This toothed wheel drives one rubber track of a firefighting robot.

- Track: steel-cored drive bars at 65 mm pitch, measured on cords 6 mm under the belt's inner face. Each bar is 14 high, 22 wide at the belt and 14 at its tip. The bars lie between two rows of guide horns that are 28 mm apart.
- The shaft turns at 86 rpm and the track must run at about 1.2 m/s.
- Hub: a 50 mm spigot. Four 10 mm dowels and eight M8 screws share a 70 mm circle.
- A disc 203 mm across lies against each face. The horns are 26 high, so their tips pass 1 mm outside its rim; sideways, the toothed wheel itself guides them.
- Worst torque: 805 N m, when the brake holds.
- Mud and stones get between bar and tooth.

Quantity: 200 a year.

Speed sets the tooth count. One turn must move the track 1.2/(86/60) = 0.84 m, which is 13 pitches of 65. The belt's inner face then lies at a radius of 128.5.

The wheel is laser-cut from 20 mm S355 plate, which leaves 4 mm to each row of horns. The root radius of 111.5 clears the bars' tips by 3 mm. The gaps are wider than the bars, so the bars enter freely. Tooth corners are rounded by 3 and roots by 4.

If one tooth takes the whole brake torque, it sees 6.2 kN at its tip. Over a root 35 wide that makes 27 MPa.

Nine windows lighten the plate and leave spokes 11 wide. Taken as cantilevers, these carry 957 N over 44.5 mm, or about 106 MPa. The dowel holes press on the plate at 29 MPa. They are reamed with the hub and side discs bolted up, so that all four dowels share the torque.

The part in FreeCAD (millimetres):

```python
"""Sprocket."""

import FreeCAD as App
import Part
from FreeCAD import Vector
from math import asin, cos, degrees, pi, radians, sin, tan

CLEAR = {3: 3.4, 4: 4.5, 5: 5.5, 6: 6.6, 8: 9, 10: 11, 12: 13.5, 16: 18}
DRIVE_BAR_H = 14
HORN_H = 26
TRACK_PITCH = 65
CORD_DEPTH = 6
SPROCKET_TEETH = 13
SPROCKET_R = round(SPROCKET_TEETH * TRACK_PITCH / (2 * pi) - CORD_DEPTH, 1)
SPROCKET_ROOT_R, CHEEK_R = SPROCKET_R - DRIVE_BAR_H - 3, SPROCKET_R - HORN_H - 1
SPROCKET_DOWEL = (10, 55)  # four carry the torque: 73 MPa in shear under the brake
SPROCKET_T = 20
SPOKES = 9
SPROCKET_PCD = 70
HUB_D = 88
HUB_SPIGOT = 50
Z = Vector(0, 0, 1)


def polar(r, angle):
    return Vector(r * cos(radians(angle)), r * sin(radians(angle)), 0)


def circle_of(pcd, count, first=0):
    return [polar(pcd / 2, first + 360 * k / count) for k in range(count)]


def outline(corners):
    """A polygon from corners (point, radius)."""
    arcs = []
    for i, (point, radius) in enumerate(corners):
        back = (corners[i - 1][0] - point).normalize()
        ahead = (corners[(i + 1) % len(corners)][0] - point).normalize()
        half = back.getAngle(ahead) / 2
        length = radius / tan(half)
        middle = point + (back + ahead).normalize() * (radius / sin(half) - radius)
        arcs.append((point + back * length, middle, point + ahead * length))
    edges = []
    for i, (start, middle, end) in enumerate(arcs):
        edges.append(Part.Arc(start, middle, end).toShape())
        edges.append(Part.LineSegment(end, arcs[(i + 1) % len(arcs)][0]).toShape())
    return Part.Face(Part.Wire(edges))


def drill(places, d, t):
    """Cutters for through holes."""
    return [Part.makeCylinder(d / 2, t, place) for place in places]


SPROCKET_DOWELS = circle_of(SPROCKET_PCD, 4)


def spokes_of(t, outer):
    """Windows between the spokes, the hub's hole, and the circle of screws and dowels."""
    inner, half = HUB_D / 2 + 5, 180 / SPOKES
    window = [(polar(r, s * (half - degrees(asin(5.5 / r)))), 5) for r, s in ((inner, -1), (outer, -1), (outer, 1), (inner, 1))]
    cutter = outline(window).extrude(Z * t)
    cutters = [cutter.rotated(Vector(0, 0, 0), Z, k * 360 / SPOKES) for k in range(SPOKES)]
    cutters += drill([Vector(0, 0, 0)], HUB_SPIGOT + 0.3, t)
    cutters += drill(SPROCKET_DOWELS, SPROCKET_DOWEL[0], t)
    cutters += drill(circle_of(SPROCKET_PCD, 8, 22.5), CLEAR[8], t)
    return cutters


def make_sprocket():
    step = 360 / SPROCKET_TEETH
    tip = (SPROCKET_R - 0.6) / cos(radians(7.5))  # the belt lies on the teeth
    tooth = [(SPROCKET_ROOT_R, -9, 4), (tip, -7.5, 3), (tip, 7.5, 3), (SPROCKET_ROOT_R, 9, 4)]
    corners = [(polar(r, k * step + a), corner) for k in range(SPROCKET_TEETH) for r, a, corner in tooth]
    sprocket = outline(corners).extrude(Z * SPROCKET_T)
    return sprocket.cut(spokes_of(SPROCKET_T, CHEEK_R - 8))


result = make_sprocket()
Part.show(result)
```
